- When power is lost, it drops 3 mm and stops a toothed disc on a motor shaft. A solenoid lifts it again.
- Datum: the top of a guide plate, z = 0, on the part's own axis.
- Guide plate: 5.5 mm thick, with a 6 mm hole. Windings lie 1 mm below it.
- Above the plate, a boss with a 12 mm bore wraps two thirds of the part, up to z = 5. It is open toward the disc.
- Disc: hardened spring steel, from z = 1.1 to 2.1. Its teeth reach to 3.75 mm from the part's axis, and must run free when it is lifted.
- Spring: 5 mm outside, 0.3 mm wire, presses from above with 0.3 to 0.64 N. Its upper seat is at z = 12.
- Solenoid: a 3 mm tang with a 1.5 mm cross hole. It pulls as little as 0.8 N when hot, and no blow may reach it.
- A tooth strikes with about 65 N, plus the disc's inertia.
- 4,500 a year.

A burr raised by a tooth would jam the guides, and the solenoid has little force to spare. So the pin is 42CrMo4, turned, hardened and ground on both guided diameters.

The tail is 5.95 mm and the collar 11.95 mm across, 0.025 mm a side in their guides. The collar is 3 mm high and covers the disc's height when dropped, so a tooth hits it where the boss backs it. Lifted by 3 mm, it clears the disc by 0.9 mm. The tail is 5.5 mm long: flush with the guide plate's underside when dropped, and still 2.5 mm in the hole when lifted.

A round relief under the collar lets the wheel grind the tail right up to the corner.

The head is 6.5 mm across and carries the spring on its rim. Its 3.5 mm socket takes the tang on a 1 mm cross pin with 0.25 mm of play a side. That is ten times the guides' play, so the blow goes into the guides and not into the solenoid.

CAD program (CadQuery, mm):

```python
"""Large brake pin."""

import cadquery as cq

LEAD = 0.5
EASE = 0.3
PIN_PLAY, PIN_STROKE, PIN_TAIL, PIN_HEAD, PIN_SOCKET = 0.025, 3, 2.5, (6.5, 2.2), 3.3
PIN_ROOT = 0.5  # radius under the hardened pin's head, and of the grinding relief on its tail
TANG_D = 3
TANG_PLAY = 0.25
LINK_PIN = (1, 6)
LINK_Z = 3.8


def make_brake_pin(pin_d, collar_d):
    """z = 0 is the underside of the collar, which lies on the guide plate when dropped, and 3 mm above it when lifted.

    Tail and collar run in the guide plate and its boss with a tenth of the play that the solenoid's tang has in the head, so no blow reaches the solenoid.
    Both are ground, and harder than the disc, so that a tooth raises no burr that would jam them.
    """
    tail, collar, head, socket = pin_d / 2 - PIN_PLAY, collar_d / 2 - PIN_PLAY, PIN_HEAD[0] / 2, TANG_D / 2 + TANG_PLAY
    foot, top = -PIN_STROKE - PIN_TAIL, PIN_STROKE + PIN_HEAD[1]
    pin = (
        cq.Workplane("XZ")
        .moveTo(0, foot)
        .lineTo(tail - EASE, foot)
        .lineTo(tail, foot + LEAD)
        .lineTo(tail, -2 * PIN_ROOT)
        .threePointArc((tail - PIN_ROOT, -PIN_ROOT), (tail, 0))
        .lineTo(collar, 0)
        .lineTo(collar, PIN_STROKE)
        .lineTo(head + PIN_ROOT, PIN_STROKE)
        .tangentArcPoint((head, PIN_STROKE + PIN_ROOT), relative=False)
        .lineTo(head, top)
        .lineTo(socket, top)
        .lineTo(socket, top - PIN_SOCKET)
        .lineTo(0, top - PIN_SOCKET)
        .close()
        .revolve(360, (0, 0), (0, 1))
    )
    link_hole = cq.Workplane("YZ", origin=(0, 0, LINK_Z)).circle(LINK_PIN[0] / 2).extrude(collar, both=True)
    return pin.cut(link_hole)


result = make_brake_pin(pin_d=6, collar_d=12)
```
